- Holds sunglasses on the left side of the wearer's head (the right as seen from the front), by spring and by a hook behind the ear.
- Datum: hinge axis at mid-height, with the temple open and running rearward.
- Hinge tang, steel: starts 6 mm back, centred 2.1 mm outside the axis; 2.2 × 3 mm with 0.6 mm corners, 9.5 mm long, narrowing 0.5° a side.
- A screw head, 2 mm across and 0.8 mm high, stands on the tang's inner face 11.5 mm back.
- The top of the ear lies about 75 mm back and 5 mm down.
- Room in the case: 145 mm back, 45 mm down.
- Load: 1 N outward at the tip, while the pair is spread; 0.9 N outward at the ear, all day.
- Sun, sweat, sun cream; light weight matters.
- 50,000 a year.

The temple has to bend a long way and come back, so it is polycarbonate, injection moulded and gated in its thick end. It weighs under 2 g.

Oval sections follow the bending moment. They measure 4.5 × 7 mm at 20 mm back and slim to 3 × 3.1 mm at 68 mm. There the tip load gives 63 / 2.74 = 23 MPa, well under yield but above the roughly 14 MPa that polycarbonate bears for good, so the pair must not be kept spread. The all-day load at the ear gives most at about 52 mm back, where the oval is 3.3 × 4.3 mm: 0.9 × (75 − 52) / 4.6 = 4.5 MPa. Sun cream can crack polycarbonate well below its dry limit, though, so long wear is to be tested with sun cream on the bent temple. Behind 68 mm the temple turns down round the ear, to about 35 mm below the hinge at the tip. It widens to a paddle 5.5 mm high, which spreads the pressure on the skin.

The thick end holds a socket 9.9 mm deep, 0.05 mm larger all round than the tang, for epoxy. About 1 mm of wall is left on the inner side. A 2.1 mm hole in that wall takes the screw head, which sits just below the surface and pegs the temple if the bond lets go.

The part in build123d (millimetres):

```python
"""Right temple as seen from the front, on the wearer's left; x points outward, y rearward and z up."""

from functools import cache
from math import radians, tan
from build123d import *

LEAF_L = 6
TANG_X, TANG_T, TANG_H, TANG_L, TANG_DRAFT = 2.1, 2.2, 3, 9.5, 0.5
TANG_R, POCKET_L, BOND_LINE = 0.6, TANG_L + 0.4, 0.05  # the tang's corners, its socket in the temple, and the epoxy between them
CROSS_Y = 11.5  # temple screw, behind the pivot: it tightens on the tang, and its head is a peg in the temple's wall
TEMPLE = [
    (LEAF_L, TANG_X, 0, 4.3, 5.9),
    (20, 2.4, -0.2, 4.5, 7),
    (36, 3.1, -0.4, 3.9, 6.1),
    (52, 3.5, -0.9, 3.3, 4.3),
    (68, 3.5, -2.6, 3, 3.1),
    (83, 3, -6.5, 2.8, 3),
    (98, 2.1, -13.3, 2.8, 3.5),
    (111, 1.1, -20.7, 2.8, 4.6),
    (121, 0.3, -26.8, 2.8, 5.5),
    (127, -0.2, -30.9, 2.6, 5.2),
    (130, -0.4, -33.5, 1.9, 3.3),
    (131, -0.5, -34.6, 1.2, 1.7),
]
BUTT_R, TEMPLE_TIP_R = 0.5, 0.3
HEAD_SEAT = 2.1
BASE = (Align.CENTER, Align.CENTER, Align.MIN)


def tang(length, gap=0):
    """The taper of the leaf's tang and of the temple's socket."""
    with BuildPart() as blade:
        with BuildSketch(Plane.XZ.offset(-LEAF_L)):
            with Locations((TANG_X, 0)):
                RectangleRounded(TANG_T + 2 * gap, TANG_H + 2 * gap, TANG_R + gap)
        extrude(amount=-length, taper=TANG_DRAFT)
    return blade.part


def cross_seat():
    """The seat of the right temple's screw on the tang; z points out of the inner face."""
    return Pos(TANG_X - TANG_T / 2 + (CROSS_Y - LEAF_L) * tan(radians(TANG_DRAFT)), CROSS_Y) * Rot(0, -90, 0)


@cache
def make_right_temple():
    with BuildPart() as temple:
        for y, x, z, thickness, height in TEMPLE:
            with BuildSketch(Plane.XZ.offset(-y)):
                with Locations((x, z)):
                    Ellipse(thickness / 2, height / 2)
        loft()
        butt, tip = temple.faces().filter_by(GeomType.PLANE).sort_by(Axis.Y)
        fillet(butt.edges(), BUTT_R)
        fillet(tip.edges(), TEMPLE_TIP_R)
        add(tang(POCKET_L, BOND_LINE), mode=Mode.SUBTRACT)
        with Locations(cross_seat()):
            Cylinder(HEAD_SEAT / 2, TANG_T, align=BASE, mode=Mode.SUBTRACT)
    return temple.part


result = make_right_temple()
```
